- Closes the underside of a robot arm's cast base, so that dust and splashes stay out of the wiring (IP54).
- Datum: the base's axis and its mounting face, which stands on the customer's machine. Nothing may project past that face.
- The base has a round recess, 129.6 mm across and 3.5 mm deep, with a 100 mm opening in its middle.
- An O-ring of 105 mm bore and 2 mm cord lies in a groove in the recess floor, 1.5 mm deep. It must be pressed flush with that floor.
- Four M3 threads, 6 mm deep, lie in the floor on a 119 mm circle, 90° apart.
- No load apart from the O-ring's push. It comes off for wiring work.
- 1,000 a year.

The recess leaves 3.5 mm of height, so I use a flat disc of 3 mm aluminium sheet, 129 mm across, which lies 0.5 mm behind the mounting face. Ordinary cap heads would stand out past that face, so the four holes are countersunk for M3. Each countersink is 1.7 mm deep and leaves 1.3 mm of straight hole below it. The screws lie outside the O-ring, so their holes need no sealing. The disc and its holes are laser cut and only the countersinks are machined; a flat disc needs no tool of its own. 5052 resists damp without paint.

The model, in CadQuery:

```python
"""Base cover, drawn upside down: z = 0 lies on the recess floor, and the countersunk face at z = 3 looks out of the base, 0.5 mm behind its mounting face."""

import math
import cadquery as cq

CLEAR = {2: 2.4, 3: 3.4, 4: 4.5, 6: 6.6, 8: 9}
SUNK_HEAD = {3: 6.72, 4: 8.96}
SINK = 0.05  # how far a countersunk head lies under the face
COVER_D = 129
COVER_THICK = 3
COVER_SCREW_R = 59.5
COVER_ANGLES = (25, 115, 205, 295)


def polar(r, angle):
    return r * math.cos(math.radians(angle)), r * math.sin(math.radians(angle))


cover = (
    cq.Workplane("XY")
    .circle(COVER_D / 2)
    .extrude(COVER_THICK)
    .faces(">Z")
    .workplane(origin=(0, 0, COVER_THICK))
    .pushPoints([polar(COVER_SCREW_R, a) for a in COVER_ANGLES])
    .cskHole(CLEAR[3], SUNK_HEAD[3] + 2 * SINK, 90)
)

result = cover
```
